In a wall-mounted 220 V voltage stabiliser, five brass terminals join the house cables to the inside wiring. This part holds and insulates them on an earthed steel tongue. Datum: centre of the block on the tongue's face; x across, y along the cables and inward, z off the tongue.
- Terminals: 16 wide, 20 high, 32 long, at x = -38, -19, 0, 19 and 38, centred on y = 0. Cables enter from -y, inside leads from +y.
- Each has two M8 set screws at y = ±9, driven from above. Their tops stand up to 27 mm above the terminal's underside and must be out of reach of a 12 mm finger.
- Terminals must not turn or slide when wired.
- Tongue: 130 wide, ends at y = 22, M4 nuts at x = ±56. A cable clamp begins at y = -22.
- Up to 125 A continuous, 0 to 40 °C indoors.
- Live metal to earth: 5.5 mm clearance, 6.3 mm creepage.
- 1,200 a year.

Five live or earthed terminals at 19 mm pitch need a wall round each, so one moulding with five pockets does the job. I use flame-retardant polyamide, because the terminals carry up to 125 A.

The pockets start at 16.2 x 20.2, which leaves 0.1 mm a side and stops a terminal from turning. They widen toward the inside, so one slide can form them and the terminals go in from there. At the cable end a 0.5 mm lip stops them. Once the M8 screws stand in the roof's bores, the terminals can't slide back either.

The block is 42 long, so the brass ends 5 mm inside each face. With at least 2.2 mm of floor edge below, creepage to the tongue is about 7 mm.

A shroud round each screw rises to 33 mm. The highest screw top is at 2.6 + 27 = 29.6 mm, and the 8.6 mm bore admits a hex key but no finger. Two thin feet reach out to the M4 nuts.

The model, in build123d:

```python
"""Terminal body."""

import math
from build123d import *

WAY_XS = [19 * k for k in range(-2, 3)]
TUNNEL_W = 16
TUNNEL_L = 32
TUNNEL_H = 20
POCKET_W, POCKET_H, MOUTH_LIP, LIP_FILLET = TUNNEL_W + 0.2, TUNNEL_H + 0.2, 0.5, 0.4
CLAMP_YS = (-9, 9)
BLOCK_L, BLOCK_FLOOR, BLOCK_WALL, BLOCK_H, BLOCK_SCREW_X, BLOCK_FOOT_W = 42, 2.6, 2.6, 33, 56, 14
SHROUD_D = 13
SHROUD_BORE = 8.6
CLEARANCE = {3: 3.4, 4: 4.5, 5: 5.5, 6: 6.6, 10: 11}
MOULD_R = 0.8  # inside corners of the mouldings
FLIP = Rot(180, 0, 0)


def inside_corners(part):
    """Every edge at which two faces meet in a hollow corner."""
    def hollow(edge):
        (normal, along), *others = sides[edge]
        return any(other.cross(normal).dot(along) > math.sin(math.radians(10)) for other, _ in others)

    sides = {}
    for face in part.faces():
        for edge in face.edges():
            sides.setdefault(edge, []).append((face.normal_at(edge @ 0.5), edge % 0.5))
    return part.edges().filter_by(hollow)


def terminal_pockets(side, lip=0, length=BLOCK_L):
    """The openings of the terminal body, from the tunnels' outer ends toward +y (1) or -y (-1)."""
    with BuildPart() as pockets:
        with BuildSketch(Plane((0, -TUNNEL_L / 2 - LIP_FILLET, BLOCK_FLOOR + POCKET_H / 2), (1, 0, 0), (0, side, 0))), Locations(*[(x, 0) for x in WAY_XS]):
            RectangleRounded(POCKET_W - 2 * lip, POCKET_H - 2 * lip, MOULD_R)
        extrude(amount=length, taper=-0.6)
    return pockets.part


roof = BLOCK_FLOOR + POCKET_H + BLOCK_WALL
screws = [(x, y) for x in WAY_XS for y in CLAMP_YS]
with BuildPart() as body:
    with BuildSketch():
        RectangleRounded(2 * WAY_XS[-1] + POCKET_W + 2 * BLOCK_FLOOR, BLOCK_L, 1.5)
    extrude(amount=roof, taper=1)
    with BuildSketch():
        RectangleRounded(2 * BLOCK_SCREW_X + BLOCK_FOOT_W, BLOCK_FOOT_W, 4)
    extrude(amount=BLOCK_FLOOR, taper=1)
    with BuildSketch(Plane.XY.offset(roof)), Locations(*screws):
        Circle(SHROUD_D / 2)
    extrude(amount=BLOCK_H - roof, taper=1)
    fillet(inside_corners(body.part), MOULD_R)
    # The tunnels slide in from the inner side, against the lips of the cable's mouth
    add([terminal_pockets(1), terminal_pockets(-1, MOUTH_LIP)], mode=Mode.SUBTRACT)
    fillet(inside_corners(body.part), LIP_FILLET)
    with BuildSketch(Plane(Pos(0, 0, BLOCK_H) * FLIP)), Locations(*screws):
        Circle(SHROUD_BORE / 2)
    extrude(amount=BLOCK_H / 2, taper=1, mode=Mode.SUBTRACT)
    with GridLocations(2 * BLOCK_SCREW_X, 0, 2, 1):
        Hole(CLEARANCE[4] / 2)

result = body.part
```
